If its control fails, a small robot arm must be stopped before it turns too far. This part stands on the fixed deck and catches a steel blade that swings round with the arm. Datum: the turning axis and the deck's top face.

- Deck: a pocket 3 mm deep, from radius 65.5 to 88.5 mm and 40.1 mm wide across the radius, with end corners of 3.5 mm. Two 6.6 mm holes come up through it at radius 77, 14 mm each side of the centreline.
- Blow: 8 kN sideways from either side, 27.5 mm above the deck.
- A rubber buffer covers the struck end from 21 to 34 mm up. It is a wedge, 14 mm wide at radius 67 and 20 mm at radius 87, and needs 2 mm of rubber at its ends and 3.5 mm on its flanks.
- Apart from the blade, moving parts pass 37 mm above the deck, but from radius 89 mm outward only 20 mm above it.
- 200 a year.

The blow comes rarely but must not bend the post, and the buffer leaves only a thin blade to take it. That calls for a strong steel: 42CrMo4, milled and toughened to 33 HRC, with a yield of about 850 MPa.

The blade is 7 mm thick and 16 mm long along the radius, which leaves the rubber its room. Below the buffer a 14 mm radius leads into a stem that widens steadily to 14 mm at the foot. The worst section lies 9.5 mm under the blow: 8,000 x 9.5 / 156 mm³ = about 490 MPa.

The foot is 40 mm wide and 10 mm thick. It fits the pocket with 0.1 mm play, so the pocket's wall takes the side thrust. The tilting moment is 8 kN x 30.5 mm = 244 N m. Over the 34 mm from the foot's edge to the far screw that is 7.2 kN, on an M6 screw that enters the foot by 7.9 mm.

The whole outline is one constant section, so it is milled from one side.

CAD program (CadQuery, mm):

```python
"""Stop post. x = 0 is the turning axis; z = 0 lies 66 mm below the deck's top face."""

import cadquery as cq

DECK_Z = 66
STOP_BLADE = 7
STOP_Z = (87, 100)
STOP_POST_X, STOP_SEAT_Z, STOP_FOOT_HALF, STOP_FOOT_T, STOP_STEM = (69, 85), DECK_Z - 3, 20, 10, 14  # its foot is sunk into the deck
STOP_POST_SCREWS = [(sum(STOP_POST_X) / 2, y) for y in (-14, 14)]
SCREW_D = 6

# right half of the outline: y, z, corner radius
shoulder = STOP_SEAT_Z + STOP_FOOT_T
half = [
    (STOP_FOOT_HALF, STOP_SEAT_Z, 0.5),
    (STOP_FOOT_HALF, shoulder, 1),
    (STOP_STEM / 2, shoulder, 5),
    (STOP_BLADE / 2, STOP_Z[0] - 2, 14),
    (STOP_BLADE / 2, STOP_Z[1], 0.5),
]

post = (
    cq.Workplane("YZ")
    .workplane(offset=STOP_POST_X[0])
    .polyline([(y, z) for y, z, _ in half] + [(-y, z) for y, z, _ in half[::-1]])
    .close()
    .extrude(STOP_POST_X[1] - STOP_POST_X[0])
)

# round each pair of corners
for y, z, r in half:
    post = (
        post.edges("|X")
        .filter(lambda e: abs(abs(e.Center().y) - y) < 0.01 and abs(e.Center().z - z) < 0.01)
        .fillet(r)
    )

# screw holes through the foot
screws = (
    cq.Workplane("XY", origin=(0, 0, STOP_SEAT_Z))
    .pushPoints(STOP_POST_SCREWS)
    .circle(SCREW_D / 2)
    .extrude(STOP_FOOT_T + 0.6)
)

result = post.cut(screws)
```
